Two lamps shine from a drone's nose, and each needs a clear window that also holds its LED. That makes 400,000 windows a year.

Measure from the nose's outer face, with z pointing out. The nose is split through the middle of each lamp, so the window is laid into a half bore of 5.4 mm and closed in by the other half. The nose wall is about 1 mm thick. Behind it a rib stands with its front at z = −2.35; it is notched by the same bore. The space between wall and rib is there to locate the window. Below the split the nose leans back, and the space narrows: 3.3 mm down, the wall's inner face is at z = −1.43 and the rib's front at z = −2.31, which leaves 0.88 mm.

The LED is a standard 3 mm type. Its dome ends at z = −1.44, and its 3.8 mm base flange has its front at z = −5.6. The window meets grass, grit and knocks from outside, and must not be pushed in or fall out.

Polycarbonate is clear and takes knocks that would crack acrylic. The window is moulded as one turned shape, 5.3 mm in diameter and 6.3 mm long.

A 6.6 mm flange, from z = −1.5 to −2.25, goes into the space between wall and rib. A 0.9 mm flange, with its front at z = −1.35, would be 0.02 mm too thick for the narrow lower end of that space, and could keep the nose from closing fully. At 0.75 mm the flange has at least 0.06 mm free before and behind it. Once the nose is closed it can neither be pushed in nor fall out, whatever the glue does. It is also the widest section, so the mould parts there and the gate's mark stays hidden.

The rear is a 3.08 mm bore that takes the LED up to its flange and centres it. It ends at z = −1.3, just ahead of the dome, and leaves 2 mm of solid plastic in front. The face stands 0.7 mm proud of the nose, with its edge rounded 0.8 mm so that it does not catch. The rear end is slightly tapered. So is the bore: if it were parallel for its 4 mm, the plastic would shrink fast onto the mould's core. It has 0.5° of draft a side, from 3.08 mm at its bottom to 3.15 mm at z = −5.3.

The model, in CadQuery:

```python
"""Lamp lens. Along z, with z = 0 on the nose's outer face."""

import cadquery as cq

WALL = 0.9
LENS_D, LENS_FLANGE_D, LENS_FLANGE_Y, LENS_L = 5.3, 6.6, -1.35, 5.6

r, bore, flange = LENS_D / 2, 1.54, LENS_FLANGE_D / 2   # the bore takes a 3 mm LED, and widens by 0.5 degrees a side toward its mouth
front = LENS_FLANGE_Y - 0.15    # the flange's front clears the nose wall, which leans back below the split
lens = (
    cq.Workplane("XZ")
    .polyline([(0, -1.3), (bore, -1.3), (bore + 0.035, -LENS_L + 0.3), (bore + 0.2, -LENS_L), (r - 0.04, -LENS_L), (r, LENS_FLANGE_Y - WALL), (flange, LENS_FLANGE_Y - WALL),
               (flange, front), (r, front), (r - 0.02, 0.7), (0, 0.7)])
    .close()
    .revolve(360, (0, 0), (0, 1))
    .faces(">Z").edges().fillet(0.8)
)

result = lens
```
